Between the outer deck of a cold cabinet and the inner roof of its chamber lies a layer of insulation. The chamber is at -30 °C, the room at 30 °C. x runs down the deck from its rear edge, y from the middle.
- Heat through the roof: under 12 W over the 0.19 m² around the opening.
- Deck and inner roof are flat and parallel; with the layer they lift off as one panel. The chamber's side walls, 39 mm thick from y = ±216 to ±255 mm, support its edges.
- Opening: a plastic lining with outer faces at x = 421 and 694, y = ±186. Screw tips stand 5.5 mm out of it all round.
- Window screws come 7 mm through the deck at x = 109.6 and 710.4, y = ±209.
- Cables pass at x = 88, y = -180 and -203, and through a 13.5 mm grommet at x = 60, y = 264.
- Screws stand under the deck up to x = 32. The casing's front wall is at x = 768.5.
- 150 a year.

The heat limit sets the thickness. Rigid polyurethane foam conducts 0.025 W/m·K, so 25 mm passes 0.025 x 0.19 x 60/0.025 = 11.4 W. Being rigid, it also keeps deck and inner roof apart as one glued panel. It is routed from flat board, so no mould is needed for 150 a year. A laser would char it and give off hydrogen cyanide.

The board is 725 x 500 mm. It starts at x = 42, clear of the screws at the rear, and ends 1.5 mm from the front wall. At y = ±250 it rests on 34 of the side walls' 39 mm, and stays 7 mm from the cable grommet.

The opening is cut to 285 x 384 mm, 6 mm outside the lining all round, so the 5.5 mm screw tips have room.

Four 14 mm holes clear the window screws, which would otherwise push the board off the deck. One slot of 22 x 41 mm passes both cables. With 22 mm holes, only 0.3 mm of foam would be left between this slot and the screw hole at x = 109.6, y = -209, and the cutter would tear it out. Holes of 14 mm leave 4.3 mm of foam there, and still 4.6 mm of room round the 4.8 mm screws.

The part in build123d (millimetres):

```python
"""Roof foam."""

import math
from build123d import *

CUT = Mode.SUBTRACT
DOWN = (0, 0, -1)
SIDES = (-1, 1)


def sin(a):
    return math.sin(math.radians(a))


def cos(a):
    return math.cos(math.radians(a))


def toward(at, direction):
    """The place whose z points along direction."""
    return Plane(at, z_dir=direction).location


DECK_L = 770
ROOF = 25
THROAT = (415, 700)
THROAT_HALF = 192
WINDOW_L = 296
WINDOW_TRAVEL = 300
WINDOW_X = 112
RAIL_SCREWS = [(x, s * 209) for x in (WINDOW_X - 2.4, WINDOW_X + WINDOW_L + WINDOW_TRAVEL + 2.4) for s in SIDES]
GLANDS = [(88, -180), (88, -203)]  # in the deck, for 24 V and for mains


def rounded_line(corners, radii, closed=True):
    ends = []
    for before, p, after, r in zip(corners[-1:] + corners[:-1], corners, corners[1:] + corners[:1], radii):
        a, b = ((q - p).normalized() for q in (before, after))
        half = a.get_angle(b) / 2
        ends.append((p + a * r * cos(half) / sin(half), p + (a + b).normalized() * (r / sin(half) - r), p + b * r * cos(half) / sin(half)) if r else (p,))
    edges = [Edge.make_three_point_arc(*e) for e in ends if len(e) > 1]
    return Wire(edges + [Edge.make_line(e[-1], f[0]) for e, f in zip(ends, ends[1:] + ends[:closed]) if (e[-1] - f[0]).length > 1e-6])


def outline(points):
    """A face through (x, y) corners; a third number rounds that corner."""
    return Face(rounded_line([Vector(*p[:2]) for p in points], [sum(p[2:]) for p in points]))


def oblong(x0, x1, y0, y1, r=0):
    return [(x0, y0, r), (x1, y0, r), (x1, y1, r), (x0, y1, r)]


def along_z(points, z0, z1):
    """An (x, y) outline extruded from z0 to z1."""
    return Solid.extrude(Pos(0, 0, z0) * outline(points), (0, 0, z1 - z0))


def block(x0, x1, y0, y1, z0, z1, r=0):
    return along_z(oblong(x0, x1, y0, y1, r), z0, z1)


def rod(d, z0, z1):
    return Solid.make_cylinder(d / 2, z1 - z0, Plane.XY.offset(z0))


def holes(places, direction, d, depth):
    add([toward(p, direction) * rod(d, 0, depth) for p in places], mode=CUT)


with BuildPart() as foam:
    add(block(42, DECK_L - 3, -250, 250, -ROOF, 0, 5))
    add(block(*THROAT, -THROAT_HALF, THROAT_HALF, -ROOF, 0, 2), mode=CUT)
    add(block(GLANDS[0][0] - 11, GLANDS[0][0] + 11, GLANDS[1][1] - 9, GLANDS[0][1] + 9, -ROOF, 0, 8), mode=CUT)
    holes([(*p, 0) for p in RAIL_SCREWS], DOWN, 14, ROOF)

result = foam.part
```
